- The bottom of an open-topped holder in which a hand pendant stands upright.
- Holder: 60 square tube, wall 2, with a slot 16 wide down the middle of one side.
- Pendant: 48 square, 0.8 kg. A round cable stub, 18 in diameter and 25 long, points down from its centre, and an 8 mm lead follows.
- The operator must be able to take the pendant away together with its lead, without unplugging it. It must not slip out sideways while the machine drives.
- Rain must run out.
- Outdoors, with vibration and rough handling.
- Needed: 150 a year.

Under the pendant hangs a stub that is thicker than its lead, and I use that difference as the catch. A 24 mm hole in the middle clears the 18 mm stub. From there a slot 16 mm wide runs out to the holder's open side. The 8 mm lead passes through it and the stub does not. To take the pendant out, the operator lifts it until the stub is clear of the floor, and then draws the lead out through the slot.

The floor is a 60 mm square, as wide as the tube, with 4 mm corner radii. It closes the tube's end and is welded round the edge. The pendant's 48 mm base rests on what is left around the hole.

For 0.8 kg, 2 mm of S235 is enough, and it matches the tube's wall for welding. Water leaves through the hole. One laser cut makes the whole piece.

CAD program (build123d, mm):

```python
"""Holder floor."""

import math
from build123d import *

DOOR_T = 2
HOLDER_W = 60
HOLDER_SLOT = 16
HOLDER_HOLE = 24


def outline(corners, mode=Mode.ADD):
    """A polygon in the open sketch; a corner's third number is its radius."""
    points, stops, edges = [Vector(c[0], c[1]) for c in corners], [], []
    for k, (here, corner) in enumerate(zip(points, corners)):
        back, ahead = (points[k - 1] - here).normalized(), (points[(k + 1) % len(points)] - here).normalized()
        radius, half = corner[2] if len(corner) > 2 else 0, math.radians(back.get_angle(ahead)) / 2
        run = radius / math.tan(half)
        stops.append((here + back * run, here + ahead * run, here + (back + ahead).normalized() * (radius / math.sin(half) - radius) if radius else None))
    for before, (start, end, middle) in zip(stops[-1:] + stops, stops):
        if (start - before[1]).length > 1e-6:
            edges.append(Edge.make_line(before[1], start))
        if middle is not None:
            edges.append(Edge.make_three_point_arc(start, middle, end))
    face = Face(Wire(edges))
    add(face if face.normal_at().Z > 0 else -face, mode=mode)


def window(x0, x1, y0, y1, radius=0, mode=Mode.SUBTRACT):
    outline([(x0, y0, radius), (x1, y0, radius), (x1, y1, radius), (x0, y1, radius)], mode)


def holes(d, *places):
    with Locations(*places):
        Circle(d / 2, mode=Mode.SUBTRACT)


with BuildPart() as floor:
    with BuildSketch():
        RectangleRounded(HOLDER_W, HOLDER_W, 4)
        holes(HOLDER_HOLE, (0, 0))
        window(-HOLDER_W, 0, -HOLDER_SLOT / 2, HOLDER_SLOT / 2)
    extrude(amount=DOOR_T)

result = floor.part
```
